Design the skin for the front and sides of a floor-standing steriliser. Datum: cabinet centre, floor level; x right, y to the rear.

With the deck already on it, it is lowered over the finished chassis. The chassis tray is 636.6 mm wide and 555.6 deep, underside at z = 75. Its side lips have M4 threads at y = −130 and 170, z = 95. Fittings stick out of its rear wall between x = −285 and 265.

- Deck: 640 × 560, underside at z = 733.8.
- Printer, in front: body 96 × 52, bezel 105 × 60, centre x = −233, z = 648.
- Left service panel: 500 × 560, centre y = 0, z = 410; screws at y = ±240, z = 180, 410, 640.
- Rear panel: 630 × 518, centre z = 474; screws at x = ±307, z = 254, 474, 694.

Both panels come off for service. Closing forces bypass the skin. It gets wiped down wet. 600 a year.

The skin carries only deck, panels and printer, so 1.2 mm DC01 sheet is enough, laser-cut, folded and powder-coated. One blank with four bends makes front, both sides and two 25 mm returns at the back, with no seam on the visible faces.

The back stays open for 590 mm between the returns. A closed back would land on the fittings behind the tray as the skin comes down. The returns stiffen the free edges and take the rear panel's screws.

Inside, it is 0.5 mm clear of the tray at each side, where the walls can spring outward. Front and returns can't, so they get 1 mm.

The left opening is 460 × 520 mm, so its panel laps 20 mm all round and the screws have sheet to bite in. Their pilot holes are 3.2 mm, for 4.2 mm tapping screws. The printer's opening is 97 × 53 mm: 0.5 mm of play each side, hidden by the bezel.

The model, in build123d:

```python
"""Cabinet."""

from math import radians, sin, tan
from build123d import *

WIDTH, DEPTH, FLOOR, DECK = 640, 560, 75, 735
SKIN = 1.2
BEND_R = 2
RETURN = 25
SIDE, REAR = WIDTH / 2, DEPTH / 2
THIN_PILOT = 3.2
CLEAR = 4.8
SKIRT_SCREWS = [(y, FLOOR + 20) for y in (-130, 170)]
HATCH = (460, 520)
HATCH_Z = 410
HATCH_HOLES = [(y, z) for y in (-240, 240) for z in (-230, 0, 230)]
BACK_Z = 474
BACK_HOLES = [(x, z) for x in (-307, 307) for z in (-220, 0, 220)]
HATCH_SCREWS, BACK_SCREWS = [(y, HATCH_Z + z) for y, z in HATCH_HOLES], [(x, BACK_Z + z) for x, z in BACK_HOLES]
PRINTER = (-233, 648)
PRINTER_BODY = (96, 52, 62)
UP = (Align.CENTER, Align.CENTER, Align.MIN)


def path(points, close=False):
    """Straight lines through (x, y), rounded where a point has a radius as its third number."""
    edges, ends = [], [Vector(*p[:2]) for p in points]
    for i, p in enumerate(points):
        if len(p) == 2:
            edges.append([ends[i]])
            continue
        a, b = ((ends[k % len(ends)] - ends[i]).normalized() for k in (i - 1, i + 1))
        half = radians(a.get_angle(b)) / 2
        edges.append([ends[i] + a * p[2] / tan(half), ends[i] + (a + b).normalized() * p[2] * (1 / sin(half) - 1), ends[i] + b * p[2] / tan(half)])
    lines = [Edge.make_line(a[-1], b[0]) for a, b in zip(edges, edges[1:] + edges[:close])]
    return Wire(lines + [Edge.make_three_point_arc(*e) for e in edges if len(e) == 3])


def shape(points):
    return Face(path(points, True))


def strip(points, thickness, side=Side.LEFT):
    """The section of a sheet that lies on one side of a path."""
    with BuildSketch() as section:
        with BuildLine():
            add(path(points))
            offset(amount=thickness, side=side)
        make_face()
    return section.sketch


def block(size, at=(0, 0, 0), mode=Mode.ADD):
    with Locations(at):
        Box(*size, align=UP, mode=mode)


def drill(d, depth, places, way=(0, 0, -1), point=False):
    """Holes from each place along the way; a blind one ends in the drill's point."""
    hole = Solid.revolve(Plane.XZ * shape([(0, 0), (d / 2, 0), (d / 2, depth), (0, depth + point * d / 2 / tan(radians(59)))]), 360, Axis.Z)
    add([Plane(at, z_dir=way).location * hole for at in places], mode=Mode.SUBTRACT)


r = BEND_R + SKIN
plan = [(RETURN - SIDE, REAR), (-SIDE, REAR, r), (-SIDE, -REAR, r), (SIDE, -REAR, r), (SIDE, REAR, r), (SIDE - RETURN, REAR)]
with BuildPart() as cabinet:
    extrude(Plane.XY.offset(FLOOR) * strip(plan, SKIN), DECK - SKIN - FLOOR, (0, 0, 1))
    with BuildSketch(Plane.YZ.offset(-SIDE)):
        with Locations((0, HATCH_Z)):
            RectangleRounded(*HATCH, 10)
    extrude(amount=SKIN, mode=Mode.SUBTRACT)
    block((PRINTER_BODY[0] + 1, 10, PRINTER_BODY[1] + 1), (PRINTER[0], -REAR, PRINTER[1] - PRINTER_BODY[1] / 2 - 0.5), Mode.SUBTRACT)
    drill(CLEAR, WIDTH, [(-SIDE, y, z) for y, z in SKIRT_SCREWS], (1, 0, 0))
    drill(THIN_PILOT, SKIN, [(-SIDE, y, z) for y, z in HATCH_SCREWS], (1, 0, 0))
    drill(THIN_PILOT, SKIN, [(x, REAR, z) for x, z in BACK_SCREWS], (0, -1, 0))

result = cabinet.part
```
